- This part holds the arm screws of a racing quadcopter frame. It lies on a flat 2 mm carbon plate, 53 mm wide at the centre, with four separate arms beneath.
- Positions from the frame centre, x right, y forward, in mm.
- Ten M3 screws from below end here: (±5, ±4.7), (±22, ±4.7), (±16.5, −24.2). They must come out without reaching anything above.
- Two longer M3 screws pass through at (±16.5, 24.2) into 5 mm standoffs that seat on this part.
- Flight boards fix from above with M3 screws at (±15.25, ±15.25). Nothing may stand proud under them.
- Washer, arm and plate take up 7 mm under each screw head. Screws come in 8, 10 and 12 mm.
- Thrust: 10 N upwards at each of (±83.4, ±71.7).
- Wet grass, next to carbon. 1,500 a year.

Screws that must release from below, with nothing held above, call for threads in the part itself. At 3 mm thick it gives about 2.5 mm of full thread, and a 10 mm screw ends level with the top.

The bending across the centre sets the alloy. Two arms a side give 20 N × 78.4 mm at the inner holes, where the two 5.2 mm bars keep about 4.8 mm of metal between them. That is 220 MPa if the plate beneath takes none of it. 7075-T6, yielding near 500 MPa, bears this.

Two cross bars joined by a 7.5 mm web and four cranked legs reach every screw, and the rest is left out to save mass. The front tips are drilled plain at 3.2 mm, so the long screws pull the standoffs down tight.

It is drilled, tapped and profiled from sheet with the underside up, so the lead-ins need no second set-up. Clear anodising separates it from the carbon.

CAD program (OpenSCAD, mm):

```openscad
// Brace. The spider: two cross bars on a web, and four cranked legs. It is flat, and bears on the bottom plate all round each screw.

$fn = 96;
eps = 0.01;

THREAD = 3;
CLEARANCE = 3.2;  // ISO 273 close fit
MOUTH_D = 3.4;  // 90 degree lead-in of the holes in metal
BRACE_T = 3;
STACK = 30.5;  // standard flight controller pattern, 30.5 x 30.5 M3
BAR_Y = 4.7;
INNER_HOLE = [5, BAR_Y];
OUTER_HOLE = [22, BAR_Y];
STACK_HOLE = [STACK / 2, STACK / 2];
TIP_HOLE = [16.5, 24.2];
BAR_W = 5.2;
WEB_W = 7.5;
BRACE_NOTCH_D = 3;
BRACE_NOTCH_Y = 6.5;
BRACE_CORNER_R = 1;
NOTCH_BLEND_R = 0.5;

function both_sides(points) = [for (p = points, side = [1, -1]) [side * p.x, p.y]];
function all_quarters(points) = [for (end = [1, -1], p = both_sides(points)) [p.x, end * p.y]];

STACK_HOLES = all_quarters([STACK_HOLE]);
SHORT_POSTS = both_sides([TIP_HOLE]);
ARM_SCREWS = concat(
    all_quarters([INNER_HOLE, OUTER_HOLE]),
    both_sides([[TIP_HOLE.x, -TIP_HOLE.y]])
);
BRACE_THREADS = concat(ARM_SCREWS, STACK_HOLES);

module slot(a, b, width) {
    hull()
        for (p = [a, b])
            translate(p) circle(d = width);
}

module web() {
    gap = 2 * BAR_Y - BAR_W;
    difference() {
        square([WEB_W + gap, 2 * BAR_Y], center = true);
        for (side = [1, -1])
            translate([side * (WEB_W + gap) / 2, 0]) circle(d = gap);
    }
}

module spider() {
    web();
    for (end = [1, -1])
        slot([-OUTER_HOLE.x, end * BAR_Y], [OUTER_HOLE.x, end * BAR_Y], BAR_W);
    for (side = [0, 1], end = [0, 1])
        mirror([side, 0]) mirror([0, end]) {
            slot(OUTER_HOLE, STACK_HOLE, BAR_W);
            slot(STACK_HOLE, TIP_HOLE, BAR_W);
        }
}

module outline() {
    // Blend the mouths of the notches
    offset(r = NOTCH_BLEND_R) offset(delta = -NOTCH_BLEND_R)
        difference() {
            // Round the armpits and knees of the legs
            offset(r = -BRACE_CORNER_R) offset(delta = BRACE_CORNER_R)
                spider();
            for (end = [1, -1])
                slot([0, end * BRACE_NOTCH_Y],
                     [0, end * (BRACE_NOTCH_Y + BRACE_NOTCH_D)],
                     BRACE_NOTCH_D);
        }
}

module led_in_hole(size) {
    translate([0, 0, -eps]) {
        cylinder(h = BRACE_T + 2 * eps, d = size);
        cylinder(h = (MOUTH_D - size) / 2 + eps, r1 = MOUTH_D / 2 + eps, r2 = size / 2);
    }
}

difference() {
    linear_extrude(BRACE_T) outline();
    // Led in from below. The front tips are plain, so that the long screws draw the standoffs down on the brace
    for (p = BRACE_THREADS)
        translate(p) led_in_hole(THREAD);
    for (p = SHORT_POSTS)
        translate(p) led_in_hole(CLEARANCE);
}
```
